- Keeps children's fingers off a toothed drum that swings with a toy's hinge. The guard itself stands still.
- Datum: the hinge's axis, and the inner face of the hinge's ear as 0, inward positive.
- The drum ends in a tube 7.8 mm across, which starts at 0.4 mm, and has a rim 20.6 mm across round it, which starts at 2 mm. Its teeth are 32 mm across the tips and lie from 6.2 to 12.2 mm. The drum's arm starts at 13.1 mm and sweeps past.
- A mating gear, 44 mm across its tips, has its axis 36 mm away and must reach the teeth.
- The toy's floor has a bevelled edge 58 degrees below the line between the two axes, and the shell above has a lip about as far over it. They may be used to stop the guard from turning.
- The surrounding shells leave a radius of 18.5 mm.
- No working load beyond a push from a finger; dry use.
- Two per toy, 200,000 a year.

A cup on the end of the drum's tube covers the teeth without a fastening of its own: the ear holds it on one side and the drum on the other. Its hole is 8.1 mm for the 7.8 mm tube, so the drum turns freely inside.

The skirt has an inner radius of 16.4 mm, 0.4 over the tooth tips, and is 12.2 mm deep. That covers the whole width of the teeth and stops 0.4 mm short of the passing arm, or 0.1 mm when the guard lies against the drum. Its wall is 1.3 mm at the root and thins to about 1.1. With the outer ribs it reaches a radius of about 18.1, inside the 18.5 available.

The mating gear needs an opening. I leave the skirt out for 58.5 degrees either side of the line between the axes. Then one edge of this window comes to rest on the bevel of the floor and the other on the shell's lip, which keeps the guard from being dragged round either way. All faces run along the axis with a little draft, so ABS in a simple two-part mould does it.

The model, in CadQuery:

```python
"""Gear guard."""

import math
import cadquery as cq

DRAFT = 1
PIN_DRAFT = 0.6
DRUM_TUBE = (3.9, 20.8)
GUARD_R = 16.4
GUARD_WALL = 1.2
GUARD_WINDOW = 58.5
GUARD_BAND = 5.4
GUARD_DEPTH = 12.2
GUARD_RIBS = 20


def tan(degrees):
    return math.tan(math.radians(degrees))


def polar(centre, radius, degrees):
    return (centre[0] + radius * math.cos(math.radians(degrees)), centre[1] + radius * math.sin(math.radians(degrees)))


def fan(first, last, radius, centre=(0, 0)):
    """Corners that take in a sector between two angles, out to radius at least."""
    return [centre, *(polar(centre, radius / math.cos(math.radians(last - first) / 6), first + k * (last - first) / 3) for k in range(4))]


def guard(depth, first, last):
    """A ribbed ring on the end of a drum's tube. Z = 0 is its outer face, which stands 0.5 mm inward of the ear's inner face; Z runs inward, and its window faces +X. Its skirt runs from first to last on each side."""
    slope, hole, outer = tan(PIN_DRAFT) * (depth - GUARD_WALL), DRUM_TUBE[0] + 0.15, GUARD_R + GUARD_WALL + 0.1
    cup = (
        cq.Workplane("XZ")
        .polyline([
            (hole, 0),
            (outer - 0.5, 0),
            (outer, 0.5),
            (outer, GUARD_WALL),
            (outer - slope, depth),
            (GUARD_R + slope, depth),
            (GUARD_R, GUARD_WALL),
            (hole + 0.3, GUARD_WALL),
            (hole, GUARD_WALL - 0.3),
        ])
        .close()
        .revolve(360, (0, 0), (0, 1))
    )
    ribs = (
        cq.Workplane("XY", origin=(0, 0, GUARD_WALL))
        .polarArray(outer - 0.125, 0, 360, GUARD_RIBS)
        .rect(0.95, 3.6)
        .extrude(GUARD_BAND - 0.4 - GUARD_WALL, taper=DRAFT)
    )

    # The window's drafted sides point at the axis at the height of GUARD_WALL
    shift = GUARD_WALL * tan(PIN_DRAFT) / math.sin(math.radians(last - first) / 2)
    centre = polar((0, 0), -shift, (first + last) / 2)
    skirt = (
        cq.Workplane("XY")
        .polyline(fan(first, last, outer + 1, centre))
        .close()
        .extrude(depth, taper=PIN_DRAFT)
        .mirror("XZ", union=True)
    )
    disc = cq.Workplane("XY").circle(GUARD_R - 0.6).extrude(depth)
    return cup.union(ribs).intersect(skirt.union(disc))


result = guard(GUARD_DEPTH, GUARD_WINDOW, 185)
```
